- Sliding bolt that holds up a door under a boat. A crank draws it back, a spring returns it, and a hand pushes the door shut past it.
- Datum: y = 0 at the crank's axis, y positive in the drawn direction; z = 0 is 3.7 below the hull's flat underside.
- Door: its edge reaches y -19, with its underside at z 1.2. Load 5.6 N.
- Crank: its axis lies 6.8 to one side of the bolt's middle. A 3.8 mm pin on a 4.5 mm arm sweeps above z 0.5, and should meet the bolt at y -1.9. Travel 7.7.
- Housing: a guide 8.6 wide from y -18 to -11, then a room 12.5 wide for each bolt; floor at z -3.5.
- Spring: 5.6 outside, 0.5 wire, seated at y 21.5.
- Wet, gritty and ungreased.
- Needed: 12,000 a year, three to a boat.

It slides wet and dry against plastic, so I mould it in acetal, parted through its middle.

The nose is 8 wide and reaches y -22.3, which puts 3.3 mm under the door. The travel of 7.7 clears that, and still leaves 3.6 of the nose in its guide. The underside of the tip slopes at 45°, so a rising door pushes the bolt back and clicks in. So the nose never leaves the guide, and its front corners are chamfered 0.6 only to keep them from catching on grit there.

Behind it a body 12 wide stops against the guide's inner end. A lug 4 mm thick stands on it from y -1.9 for the crank's pin. A small pad on the nose runs 0.2 under the hull and stops it from tipping. A tapered spigot at the back keeps the spring in line.

The model, in CadQuery:

```python
"""Latch. z = 0 is its middle, and the floor that the crank's pin sweeps over."""

import cadquery as cq

LATCH_W = 12
LATCH_H = 7
LATCH_Z = -3.7
NOSE_W = 8
NOSE_TIP = -22.3
NOSE_PAD = -16
LATCH_FRONT = -11
LUG = -1.9
LATCH_BACK = 2.1
NOSE_CHAMFER = 0.6
SPRING_D = 5.6
SPRING_WIRE = 0.5
DRAFT = 0.6

half, h, nose = LATCH_W / 2, LATCH_H / 2, NOSE_W / 2


def panel(w, y0, y1):
    return cq.Workplane("XY").center(0, (y0 + y1) / 2).rect(w, y1 - y0)


def plan(back):
    return cq.Workplane("XY").polyline([
        (nose - NOSE_CHAMFER, NOSE_TIP),
        (nose, NOSE_TIP + NOSE_CHAMFER),
        (nose, back),
        (-nose, back),
        (-nose, NOSE_TIP + NOSE_CHAMFER),
        (NOSE_CHAMFER - nose, NOSE_TIP),
    ]).close()


body = (
    panel(LATCH_W, LATCH_FRONT, LATCH_BACK).extrude(h, taper=DRAFT).mirror("XY")
    .union(panel(LATCH_W, LUG, LATCH_BACK).extrude(h, taper=DRAFT))
)

# the nose, sloped at 45 degrees for the flap to click past, with a pad that runs under the hull
slope = (
    cq.Workplane("YZ")
    .polyline([(NOSE_TIP, 0), (NOSE_TIP + h, -h), (NOSE_TIP, -h)])
    .close()
    .extrude(half, both=True)
)
nose_part = (
    plan(NOSE_PAD + 1).extrude(-LATCH_Z - 2.5)
    .union(panel(NOSE_W, NOSE_PAD, NOSE_PAD + 1.5).extrude(h, taper=DRAFT))
    .union(plan(LATCH_FRONT + 1).extrude(h, taper=DRAFT).mirror("XY"))
    .cut(slope)
)

# the spring's spigot
spigot = (
    cq.Workplane("XY")
    .polyline([
        (0, LATCH_BACK - 1),
        (SPRING_D / 2 - SPRING_WIRE - 0.1, LATCH_BACK - 1),
        (1.8, LATCH_BACK + 6),
        (0, LATCH_BACK + 6),
    ])
    .close()
    .revolve(360, (0, 0, 0), (0, 1, 0))
)

result = body.union(nose_part).union(spigot)
```
